At the top of a printer's moving carriage, four neighbours meet at right angles and need one piece to join them. The datum is the rear face of the upright carriage plate, on its centreline, at its top edge.

- Carriage plate: two M4 screws from the front, at x = ±7 mm, 9 mm down.
- Motor plate, lying level on top: two M4 screws from above, at x = ±29, 10 mm back. It carries a 0.25 kg motor 19 mm ahead of the datum and steadies two guide rods. Motor torque is 0.16 N m.
- Drag chain bracket: an upright sole 25 mm back, with two M3 screws at x = 9 and 19, 3.5 mm down.
- Side plate at x = -36: one M3 screw, 19 mm back and 8 mm down.
- Another block begins 27 mm down.
- The yearly need is 100 pieces.

Screws arrive from the front, the top, the rear and one end. A folded bracket would need a flange and pressed nuts for each direction. A solid bar simply has threads in four of its faces.

I saw it from 25 x 15 mm 6061 flat bar and mill it to 72 mm long, which puts its left end against the side plate. The 25 mm depth reaches the chain bracket's sole, and the 15 mm height leaves 6 mm of metal under the front screws' centres. It weighs about 71 g, little for a part that moves.

All threads are blind and tapped in a jig. The motor plate's stand near the ends, at x = ±29, clear of the front pair at ±7. The loads are small; the bar's use is to hold the plates square to each other.

The part in build123d (millimetres):

```python
"""Top bar, built about its own middle: x to the right, y to the rear, z up. The brief's datum is at (0, -12.5, 7.5) on the solid, and at (0, 315, 366) in the layout sizes below."""

import functools
import math
from typing import NamedTuple
from build123d import *

X, Y, Z = Vector(1, 0, 0), Vector(0, 1, 0), Vector(0, 0, 1)
ZERO = Vector(0, 0, 0)
BOTH = (-1, 1)
CUT = Mode.SUBTRACT
PITCH = {2: 0.4, 2.5: 0.45, 3: 0.5, 4: 0.7, 5: 0.8, 6: 1.0}
DRILL_POINT = 118
CHAIN_PITCH = 20
CHAIN_W = 23
CHAIN_FLOOR = 9.5
CHAIN_SOLE = 5
CHAIN_NUT_FLOOR = 2.1
CHAIN_HOLES = (9, 19)
CHAIN_CAMBER, CHAIN_R = 3, 28  # a link bends back by so many degrees, and forward to this radius; its stops are not drawn
SHELF_TOP = 351
CARRIAGE_X = -50
CARRIAGE_W = 72
CARRIAGE_Y = (315, 353)
BACK_T = 6
BACK_Y = CARRIAGE_Y[0] - BACK_T
FOOT_PLATE_Z = (171, 183)
BAR_Z, BAR_Y = (SHELF_TOP, 366), (CARRIAGE_Y[0], 340)
MOTOR_PLATE_T = 3
CHEEK_T = 2
Z_MOTOR_Z = BAR_Z[1] + MOTOR_PLATE_T
X_CHAIN_LINKS, X_CHAIN_SPAN, X_CHAIN_REACH = 10, 57, -40  # between its runs, and from its first pivot to its last
X_CHAIN_AT = Plane((0, BAR_Y[1] + CHAIN_FLOOR, SHELF_TOP + CHAIN_W / 2), -X, -Z)
CARRIAGE = Pos(CARRIAGE_X, 0, 0)


class Screw(NamedTuple):
    """A standard screw: the face under its head, the way it points, and the thickness that it clamps."""
    name: str
    at: Vector
    along: Vector
    grip: float

    @property
    def d(self):
        return float(self.name.split(" M")[1].split("x")[0])

    @property
    def length(self):
        return float(self.name.split("x")[1])


class Bore(NamedTuple):
    """A hole from its mouth inward: drilled, tapped, reamed or a flat-bottomed seat. mouth: across its countersink or lead-in."""
    kind: str
    at: Vector
    along: Vector
    d: float
    depth: float
    through: bool = False
    mouth: float = 0

    @property
    def core(self):
        """Diameter and depth of the drill under a thread."""
        return round(self.d - PITCH[self.d], 2), self.depth + (0 if self.through else math.ceil(4 * PITCH[self.d]) / 2)


def screws(name, spots, along, grip):
    return [Screw(name, Vector(spot), along, grip) for spot in spots]


def tapped(group, through=0):
    """Threads for the screws: through a wall, or blind to a pitch and a half past their tips."""
    return [Bore("tapped", s.at + s.along * s.grip, s.along, s.d, through or math.ceil(2 * (s.length - s.grip + 1.5 * PITCH[s.d])) / 2, bool(through)) for s in group]


@functools.cache
def bore_shape(hole):
    r, point = hole.d / 2, 1 / math.tan(math.radians(DRILL_POINT / 2))
    outline = [(0, 0), (hole.mouth / 2, 0), (r, hole.mouth / 2 - r)] if hole.mouth else [(0, 0), (r, 0)]
    outline.append((r, hole.depth))
    if hole.through or hole.kind == "seat":
        outline.append((0, hole.depth))
    elif hole.kind == "tapped":
        core, depth = hole.core
        outline += [(core / 2, hole.depth), (core / 2, depth), (0, depth + point * core / 2)]
    else:
        outline.append((0, hole.depth + point * r))
    return Solid.revolve(Face(Wire.make_polygon([(x, 0, z) for x, z in outline])), 360, Axis.Z)


def drill(holes, origin=ZERO):
    """Cuts the holes in the piece that is being built about that origin."""
    for h in holes:
        add(Plane(h.at - origin, z_dir=h.along) * bore_shape(h._replace(at=None, along=None)), mode=CUT)


def slab(origin, xs, ys, zs, mode=Mode.ADD):
    """A box between limits."""
    with Locations(Vector(min(xs), min(ys), min(zs)) - origin):
        Box(*(abs(b - a) for a, b in (xs, ys, zs)), align=Align.MIN, mode=mode)


def about(width, middle=0):
    return middle - width / 2, middle + width / 2


def mid(limits):
    return sum(limits) / 2


def looped(links, radius, reach):
    """Headings of a chain's links: its pivots lie on two straight runs and a half circle, which travels half as far as the moving end."""
    def point(run, along):
        turn = min(max((along - run) / radius, 0), math.pi)
        return complex(min(along, run) + radius * math.sin(turn) - max(along - run - math.pi * radius, 0), radius * (1 - math.cos(turn)))

    run = (links * CHAIN_PITCH - math.pi * radius) / 2
    for _ in range(12):
        along, points = 0, [0j]
        for _ in range(links):
            for _ in range(12):
                along += CHAIN_PITCH - abs(point(run, along) - points[-1])
            points.append(point(run, along))
        run += (reach - points[-1].real) / 2
    return [round(math.degrees(math.atan2(abs((b - a).imag), (b - a).real)), 3) for a, b in zip(points, points[1:])]


def x_headings(x):
    return looped(X_CHAIN_LINKS, X_CHAIN_SPAN / 2, X_CHAIN_REACH + x)


class Chain(NamedTuple):
    """A drag chain from one body to another. floor: from its pivots to its brackets' soles."""
    axis: str
    plane: Plane
    headings: list
    on: str
    to: str
    radius: float = CHAIN_R
    floor: float = CHAIN_FLOOR
    camber: float = CHAIN_CAMBER

    @property
    def frame(self):
        return CARRIAGE if self.on == "carriage" else Location()

    @property
    def link_range(self):
        return -self.camber, math.ceil(2 * math.degrees(math.asin(CHAIN_PITCH / 2 / self.radius)))

    @property
    def pivots(self):
        points = [Vector(0, 0)]
        for heading in self.headings:
            points.append(points[-1] + X.rotate(Axis.Z, heading) * CHAIN_PITCH)
        return points

    @property
    def places(self):
        """The first bracket, each link, and the last bracket."""
        return [self.plane.location * Pos(at) * Rot(0, 0, heading) for at, heading in zip([ZERO, *self.pivots], (0, *self.headings, 180))]

    @property
    def bodies(self):
        return [f"{self.axis.lower()} link {k + 1}" for k in range(len(self.headings))]

    def holes(self, way):
        return [(self.places[0 if way < 0 else -1] * Pos(at)).position for at in bracket_holes(way, self.floor)]

    def nut_seats(self, way):
        return [Plane(at + Y * CHAIN_NUT_FLOOR, X, Y) for at in bracket_holes(way, self.floor)]

    def nuts(self, way):
        return [self.frame * self.places[0 if way < 0 else -1] * plane.location for plane in self.nut_seats(way)]


def bracket_holes(way, floor):
    """way is -1 for the bracket before the first link, and 1 for that after the last."""
    return [Vector(way * x, -floor) for x in CHAIN_HOLES]


X_CHAIN = Chain("X", X_CHAIN_AT, x_headings(0), "carriage", "frame")
BAR_SCREWS = screws("ISO10642 M4x12", [(s * 7, BACK_Y, 357) for s in BOTH], Y, BACK_T)
CHEEK_SCREWS = screws("ISO4762 M3x8", [(-CARRIAGE_W / 2 - CHEEK_T, y, z) for z in (mid(FOOT_PLATE_Z), 358) for y in (BACK_Y + BACK_T / 2, 334)], X, CHEEK_T)
MOTOR_PLATE_SCREWS = screws("ISO7380 M4x10", [(s * 29, 325, Z_MOTOR_Z) for s in BOTH], -Z, MOTOR_PLATE_T)
BAR_CHAIN_SCREWS = screws("ISO10642 M3x10", [p + Y * CHAIN_SOLE for p in X_CHAIN.holes(-1)], -Y, CHAIN_SOLE)
TOP_BAR = Vector(0, mid(BAR_Y), mid(BAR_Z))
TOP_BAR_HOLES = tapped(BAR_SCREWS + MOTOR_PLATE_SCREWS + BAR_CHAIN_SCREWS + CHEEK_SCREWS[3:])

with BuildPart() as bar:
    slab(TOP_BAR, about(CARRIAGE_W), BAR_Y, BAR_Z)
    drill(TOP_BAR_HOLES, TOP_BAR)

result = bar.part
```
